- Lower body plate of a small wooden display car, built by children by hand; 5,000 a year, dry rooms.
- Datum: x from the centreline, y rearward from a line 15 mm behind the front axle.
- Tabs from above, 3 mm long: 6.06 mm wide at x ±7.5 (y 42, 77) and x ±21 (y 58, 93), entering several at a time; 5.1 mm wide at x ±7.5, y 12.5, on the outer plates of a loose stack of six, 18 mm wide.
- Pegs from below, 3.1 mm wide: x ±27 (y 105.5, 114); x ±14 and ±20 (y 117.5), with blades rising at y 122.25.
- Rear wing legs at x ±27 pass down at y 129.75 to 137.25. Each rests on this part's top at y 127 to 129 with 7 N, and needs steadying against 2.5 N sideways, 27.5 mm up.
- All mating plates are 3 ± 0.1 mm thick.
- Rear wheels begin at x ±35.

The floor locates four walls, a nose, four blades and the rear wing's legs. It is 3 mm poplar plywood, so the 3 mm tabs end flush, and is laser cut with the face grain lengthwise.

The outline is 18 mm wide at the front, like the nose, and widens to 66 mm, which leaves 2 mm to each rear wheel. Slots are 3.1 mm wide to take the thickest plate. Grip comes from their length: 6 mm for the 6.06 mm wall tabs, which enter several at a time, and 5 mm and 3 mm for the others. The two nose slots are 3.6 mm wide, because the outer plates shift with the thickness of the stack.

The rear edge stops at y 122 to clear the blades. At each corner a 10.5 mm wide ear runs on: 7 mm of solid seat, then a 7 mm fork that holds the leg sideways. The leg's 7 N acts 6 mm out, so the ear sees 42 / 15.75 = 2.7 MPa.

The part in FreeCAD (millimetres):

```python
"""Floor."""

import FreeCAD as App
import Part
from FreeCAD import Vector

T = 3  # every slot and stack follows this: set it to the measured batch of sheet
SPREAD = 0.1  # the sheets of a batch are sorted to T within this
SLOT = T + SPREAD  # the room for one plate; a stack has it for each of its plates
LEAD_W, LEAD_L = 0.4, 0.6  # the lead-in on both corners of each fork's mouth
TAB, WALL_TAB, PEG = 5, 6, 3
TAIL, BODY_HALF = 122, 33
FLOOR_FRONT, FLOOR_CORNER = 4, 47.5
EAR_W, EAR_L, FORK_L = 10.5, 7, 7  # each rear corner runs on as a seat and a fork for an end plate's leg
WALL_PITCH = 35
POD_X = 21
POD_TAB_Y = 58
CHASSIS_X = 7.5
CHASSIS_TAB_Y = 42
NOSE_PLATES = 6
NOSE_W = NOSE_PLATES * T
NOSE_OUTER_X = (NOSE_W - T) / 2
NOSE_TAB_Y = 12.5
END_X = 27
END_PEGS_Y = (105.5, 114)
STRAKE_XS = (14, 20)
STRAKE_PEG_Y = 117.5


def plate(points):
    corners = [Vector(x, y, 0) for x, y in points]
    return Part.Face(Part.makePolygon(corners + corners[:1])).extrude(Vector(0, 0, T))


def slots(width, height, *centres):
    return [
        Part.makeBox(width, height, T, Vector(x - width / 2, y - height / 2, 0))
        for x, y in centres
    ]


def mouth(width, at, flare, depth):
    """The lead-in of an open notch."""
    half = width / 2
    x, y = at
    return plate([
        (x - half - flare, y), (x + half + flare, y),
        (x + half, y - depth), (x - half, y - depth),
    ])


def wall_slots():
    """Two for each wall on one side."""
    centres = []
    for x, y in (CHASSIS_X, CHASSIS_TAB_Y), (POD_X, POD_TAB_Y):
        centres += [(x, y), (x, y + WALL_PITCH)]
    return slots(SLOT, WALL_TAB, *centres)


half_floor = plate([
    (0, FLOOR_FRONT), (NOSE_W / 2, FLOOR_FRONT), (BODY_HALF, FLOOR_CORNER),
    (BODY_HALF, TAIL + EAR_L + FORK_L), (BODY_HALF - EAR_W, TAIL + EAR_L + FORK_L),
    (BODY_HALF - EAR_W, TAIL), (0, TAIL),
])
cutters = slots(SLOT, FORK_L, (END_X, TAIL + EAR_L + FORK_L / 2))
cutters.append(mouth(SLOT, (END_X, TAIL + EAR_L + FORK_L), LEAD_W, LEAD_L))
cutters += wall_slots()
cutters += slots(SLOT, PEG, *[(END_X, y) for y in END_PEGS_Y], *[(x, STRAKE_PEG_Y) for x in STRAKE_XS])
# The outer plates of a stack shift with the thickness of those between them
cutters += slots(SLOT + (NOSE_PLATES - 1) * SPREAD, TAB, (NOSE_OUTER_X, NOSE_TAB_Y))
for cutter in cutters:
    half_floor = half_floor.cut(cutter)

floor = half_floor.fuse(half_floor.mirror(Vector(0, 0, 0), Vector(1, 0, 0))).removeSplitter()

result = floor
Part.show(result)
```
